Each fork of a 1,600 kg stacker is welded to the front of an upright carriage plate, 25 mm thick. Below the fork's top the plate is notched for the truck's leg, and what remains beside the notch bends backward under the fork's inner wall. It needs a stiffener behind it.

Datum: the plate's rear face, at the height of the fork's top, on the truck's centreline.
- The fork's inner side starts 94 mm out; the notch starts 126 mm out. The plate ends 70 mm below the datum.
- The plate has a window from 130 mm up.
- A cross bar passes 79 mm behind the plate. A sensor takes the first 35 mm from the centreline.
- A 12 mm conduit for a sensor's lead comes through the plate, its axis 112 mm out and 30 mm below the datum.
- Each fork carries 7.85 kN at 600 mm from the plate's front; take half for the inner wall.
- It may be welded.
- 600 a year, all alike.

Half a fork's moment is 7,850 × 600 / 2 = 2.35 kN m. The plate between centreline and notch is only 126 mm wide and 25 thick, and would see about 180 MPa on its own. A rib on edge behind it adds depth where thickness is costly.

I cut it from 20 mm S355 by laser and weld it upright to the plate, from 78 to 98 mm out, close behind the fork's inner side, clear of the notch and 8 mm clear of the conduit. It stands 70 mm deep around the height of the fork's top. With the plate's own 25 mm that makes a section 95 mm deep: 2.35 kN m / 30,100 mm³ = 78 MPa. It stays 9 mm clear of the cross bar.

From there it tapers to 20 mm at both ends, so that the stiffness fades out. It stops 10 mm under the window and 8 mm above the plate's lower end, and its two rear corners are rounded by 20 mm.

The part in CadQuery (millimetres):

```python
"""Root rib. Backs the fork's inner wall, beside the leg's notch.

Drawn lying flat: x = 0 is the plate's front face, so its rear face is x = -25; y is the height from the fork's top, and z the rib's thickness.
"""

import cadquery as cq

ROOT_RIB_T = 20
HEEL_DROP = 70
CARRIAGE_T = 25


face = -CARRIAGE_T
rib = (
    cq.Workplane("XY")
    .polyline([
        (face, 8 - HEEL_DROP),
        (face, 120),
        (face - 20, 120),
        (face - 70, 30),
        (face - 70, -20),
        (face - 20, 8 - HEEL_DROP),
    ])
    .close()
    .extrude(ROOT_RIB_T)
    .edges("|Z")
    .edges("<X")
    .fillet(20)
)

result = rib
```
